- Top member of the window frame in the steel guard of a robot cell. It holds the upper edge of a plastic pane that must stop a thrown 4.3 kg blank.
- Datum: front face of the upright post at the rear end; lengths run forward from it.
- Rear neighbour: that post, a 40 mm square tube, met squarely.
- Front neighbour: a 40 mm square tube that slopes down at 45 degrees. The middle lines meet at 718 mm.
- Outer face: carries the pane (8 mm) and its clamping frame (3 mm), with M5 screws on the middle line at 130, 370 and 610 mm. The pane must come off for replacement.
- Inner face: a 2 mm guard sheet lies against it.
- Coolant mist; 30 a year.

Both neighbours are 40 mm square tubes, so the head is one too: all outer faces then lie in one plane for pane and sheet. I use S235 with a 3 mm wall, which welds readily to the rest of the frame.

The rear end is sawn square to butt against the post. The front turns by 45 degrees, so each tube takes half, a 22.5 degree mitre, and the two cut sections match. The length is 718 mm on the middle line, about 710 along the window's edge and 727 along the top.

Nobody can reach a nut inside a closed tube. The outer wall therefore gets three 7 mm holes for M5 blind rivet nuts, at the pane's screw positions. They go through that wall only and are drilled after welding, so that the heat cannot shift them against the pane.

The model, in CadQuery:

```python
"""Window head. X runs forward from the rear post's face, Y points down toward the window, and the outer face looks along -Z."""

import math
import cadquery as cq

RIVET_NUT_D = 7
TUBE, TUBE_WALL, TUBE_R = 40, 3, 5
WINDOW_FRONT, WINDOW_BACK, WINDOW_CUT = -785, 0, 75


def tan(angle):
    return math.tan(math.radians(angle))


WINDOW_CORNER = WINDOW_CUT + TUBE / 2 * (1 - tan(22.5))  # on the middle line of the tube
WINDOW_POST_Y = WINDOW_FRONT - TUBE / 2
LENGTH = WINDOW_BACK - WINDOW_POST_Y - WINDOW_CORNER
END = -22.5
PANE_ALONG = range(130, 611, 240)


def box_section(width, height, wall, r, length):
    outer = cq.Workplane("YZ").rect(width, height).extrude(length).edges("|X").fillet(r)
    inner = (
        cq.Workplane("YZ")
        .rect(width - 2 * wall, height - 2 * wall)
        .extrude(length)
        .edges("|X")
        .fillet(max(r - wall, 0.5))
    )
    return outer.cut(inner)


sawn = (
    cq.Workplane("XY")
    .polyline([
        (0, -TUBE),
        (LENGTH - TUBE * tan(END), -TUBE),
        (LENGTH + TUBE * tan(END), TUBE),
        (0, TUBE),
    ])
    .close()
    .extrude(TUBE, both=True)
)

bores = (
    cq.Workplane("XY", origin=(0, 0, -TUBE / 2))
    .pushPoints([(s, 0) for s in PANE_ALONG])
    .circle(RIVET_NUT_D / 2)
    .extrude(8)
)

result = box_section(TUBE, TUBE, TUBE_WALL, TUBE_R, LENGTH + TUBE).intersect(sawn).cut(bores)
```
